Two of these per instrument, 400 a year, carry a tilting head on its hinge and join its base plate to a cross beam. From the hinge axis, with y to the rear and z up, the plate's top is at z −77, with M5 screws at y −148, −70 and 6 and 4 mm dowels, standing out 12 mm, at y −109 and −32; the 12 mm thick beam takes M5 screws at y −112, −83 and −54, z 13. The hinge bush is 16 mm outside and carries up to 350 N, an M10 stop screw at y 3.3, z −36.3 takes about 140 N, and cables need an 18 mm way at y −64, z −1 and a 16 mm way at y −163, z −58. The head's cover leaves room up to z 21 and y 21.

The hinge must stand square and at a fixed height above the plate, so bores, threads and dowel holes belong in one milled piece. I take 10 mm plate in 6061-T6, 196 × 96 mm, since the head's weight has to be lifted.

The thickness serves the edge joints: M5 threads and 4 mm dowels enter the bottom edge with 2.5 mm or more of metal on each side. The threads are 14 mm deep; the dowel holes are a slip fit, so the cheek can be taken off and put back in place.

At the hinge, 350 N on a 16 × 10 mm bore is 2.2 MPa, and at least 10 mm of metal surrounds it. The bore has a lead-in on both faces. All features are symmetrical through the thickness, so the same piece serves left and right. The upper front corner has a 36 mm chamfer, and brushing breaks the edges that a hand meets.

The part in FreeCAD (millimetres):

```python
"""Cheek. Drawn with y along X and the height above the bench along Y, about its middle plane; the hinge axis is at X 250, Y 680."""

import math
import FreeCAD as App
import Part
from FreeCAD import Vector

COARSE = {2: 0.4, 3: 0.5, 4: 0.7, 5: 0.8, 6: 1, 8: 1.25, 10: 1.5}  # ISO 261 pitches
CLEAR = {2: 2.4, 3: 3.4, 4: 4.5, 5: 5.5, 6: 6.6, 8: 9}  # ISO 273 clearance holes
LEAD_IN = 0.5
PIN_GRIP = 0.03
DOWEL_D, DOWEL_L, DOWEL_PILOT = 4, 20, 3.8  # ISO 2338 dowel: diameter, length and pilot drill
DOWEL_SLIP = DOWEL_D + PIN_GRIP
TILT = 70
CARRIAGE_TOP = 668
HARNESS_SLOT = (38, 186, 42, 20)  # middle and size of the slot that the cables come up through; only its y, 186, is used here
HINGE_Y = 250
HINGE_Z = 680
BLOCK_H = 2 * (HINGE_Z - CARRIAGE_TOP)
PIVOT_BUSH_D = 16
STOP_PIN_D = 7
STOP_PIN_M = 10
STOP_PIN_REACH = 33
PLATE_Z, PLATE_T = 595, 8
PLATE_TOP = PLATE_Z + PLATE_T
CHEEK_T, CHEEK_Y, CHEEK_H, CHEEK_SCREW_YS = 10, (72, 268), 96, (102, 180, 256)
CHEEK_DOWEL_YS, CHEEK_DOWEL_OUT = (141, 218), DOWEL_L - PLATE_T
CHEEK_WAYS = ((HARNESS_SLOT[1], 679, 18), (87, 622, 16))  # y, z and size of the cable holes
YOKE_T = 12
YOKE_SCREW_YS = (138, 167, 196)
YOKE_Z = PLATE_TOP + CHEEK_H - YOKE_T
STOP_PIN_DROP = BLOCK_H / 2 + STOP_PIN_D / 2
STOP_PIN = (HINGE_Y - STOP_PIN_REACH * math.cos(math.radians(TILT)) + STOP_PIN_DROP * math.sin(math.radians(TILT)),
            HINGE_Z - STOP_PIN_REACH * math.sin(math.radians(TILT)) - STOP_PIN_DROP * math.cos(math.radians(TILT)))
UP = Vector(0, 0, 1)
DOWN = Vector(0, 0, -1)
FORE = Vector(0, -1, 0)


def at(x, y, z, axis=UP):
    """A place on a face, with the axis that points out of it."""
    return Vector(x, y, z), axis


def on_top(points, z):
    return [at(x, y, z) for x, y in points]


def drill(shape, places, d, depth):
    """Holes that run from each place against its axis."""
    for point, axis in places:
        shape = shape.cut(Part.makeCylinder(d / 2, depth, point, -axis))
    return shape


def pilot_depth(m, depth):
    return depth + 3 * COARSE[m]


def tap_blind(shape, places, m, depth):
    shape = drill(shape, places, m, depth)
    return drill(shape, places, m - COARSE[m], pilot_depth(m, depth))


def dowel_hole(shape, places, length):
    """A blind slip fit, reamed 1 deeper than the dowel goes."""
    shape = drill(shape, places, DOWEL_SLIP, length + 1)
    shape = drill(shape, places, DOWEL_PILOT, length + 1.5)
    for point, axis in places:
        shape = shape.cut(Part.makeCone(DOWEL_PILOT / 2, 0, 0.3 * DOWEL_PILOT, point - axis * (length + 1.5), -axis))
    return shape


def seat(shape, places, d, depth):
    """A through fitting bore with its lead-in at each place."""
    shape = drill(shape, places[:1], d, depth)
    for point, axis in places:
        shape = shape.cut(Part.makeCone(d / 2 + LEAD_IN, d / 2, LEAD_IN, point, -axis))
    return shape


CHEEK_YOKE_SCREWS = [(y, YOKE_Z + YOKE_T / 2) for y in YOKE_SCREW_YS]

t = CHEEK_T
left, right = CHEEK_Y
top = PLATE_TOP + CHEEK_H
outline = Part.makePolygon([
    Vector(left, PLATE_TOP, -t / 2),
    Vector(right, PLATE_TOP, -t / 2),
    Vector(right, top, -t / 2),
    Vector(left + 36, top, -t / 2),
    Vector(left, top - 36, -t / 2),
    Vector(left, PLATE_TOP, -t / 2),
])
cheek = Part.Face(outline).extrude(Vector(0, 0, t))
for y, z, d in CHEEK_WAYS:
    cheek = drill(cheek, [at(y, z, t / 2)], d, t)
cheek = seat(cheek, [at(HINGE_Y, HINGE_Z, t / 2), at(HINGE_Y, HINGE_Z, -t / 2, DOWN)], PIVOT_BUSH_D, t)
cheek = drill(cheek, [at(*STOP_PIN, t / 2)], STOP_PIN_M, t)
cheek = drill(cheek, on_top(CHEEK_YOKE_SCREWS, t / 2), CLEAR[5], t)
cheek = tap_blind(cheek, [at(y, PLATE_TOP, 0, FORE) for y in CHEEK_SCREW_YS], 5, 14)
cheek = dowel_hole(cheek, [at(y, PLATE_TOP, 0, FORE) for y in CHEEK_DOWEL_YS], CHEEK_DOWEL_OUT)

result = cheek
Part.show(result)
```
